A 20 kg battery lies in the chassis of a driverless carrier and is drawn out sideways for service. Something must hold it at each end and come off quickly.

Measured from the battery's middle and the base plate's top face:

- The battery is 370 mm long in y and 230 wide. It stands on a 1.9 mm tray, also 370 mm long, so its top is at z = 121.9. Its top edges are square.
- The base plate has M5 threads at y = +-230, 50 mm apart in x.
- The side cover's inner face is at y = 273, and the deck above at z = 158.
- Hold the battery against a sideways jolt of 1 g, about 200 N, and keep it from climbing out.
- Battery length varies a little between batches.
- Hand tools only, dry indoor air.
- 120 a year.

I bend a strap 80 mm wide from 3.04 mm S235: a foot, an upright against the battery's end, and a 20 mm lip over its top. Laser cutting and three flat faces suit the volume, and zinc plating is enough indoors.

A 200 N jolt at the battery's mid height, 62 mm up, gives 12 N m in the foot. Across the two slots 69 mm of width is left, so the stress is about 115 MPa, half of yield.

The slots give 2 mm each way, so the upright can be pushed against a longer or shorter battery before the M5 screws are tightened. Inward only 1.7 mm of that can be used, because the foot's bend then meets the tray's edge. The lip stands 3 mm above the battery, because the bend's inside radius must clear the square edge. The battery can therefore lift by that much, but it can't leave its tray. Two screws free it.

The part in OpenSCAD (millimetres):

```openscad
// Battery clamp. One stands at each end of the battery, which slides out sideways when it is off.

$fn = 96;

SHEET = 1.9;
STRAP = 3.04;
CLEAR = 5.5;  // M5
BOTH = [-1, 1];
BATTERY = [230, 370, 120];
CLAMP_WIDE = 80;
CLAMP_SCREWS = [50, 460];

half = BATTERY[1] / 2;
high = BATTERY[2] + SHEET + STRAP;
screw = CLAMP_SCREWS[1] / 2;
eps = 0.01;

function arc(centre, radius, from, to, steps = $fn / 4) =
    [for (i = [0:steps])
        let (a = from + (to - from) * i / steps)
        centre + radius * [cos(a), sin(a)]];

// The section of the bent sheet; the inside radius is one thickness.
module bent(thick) {
    upper = [half - thick, high - thick];
    lower = [half + 2 * thick, 2 * thick];
    polygon(concat(
        [[half - 20, high]],
        arc(upper, thick, 90, 0),
        arc(lower, 2 * thick, 180, 270),
        [[screw + 11, 0], [screw + 11, thick]],
        arc(lower, thick, 270, 180),
        arc(upper, 2 * thick, 0, 90),
        [[half - 20, high + thick]]
    ));
}

module slot(length, width) {
    hull()
        for (s = BOTH)
            translate([0, s * length / 2])
                circle(d = width);
}

difference() {
    rotate([90, 0, 90])
        linear_extrude(CLAMP_WIDE, center = true)
            bent(STRAP);
    for (s = BOTH)
        translate([s * CLAMP_SCREWS[0] / 2, screw, -eps])
            linear_extrude(STRAP + 2 * eps)
                slot(4, CLEAR);
}
```
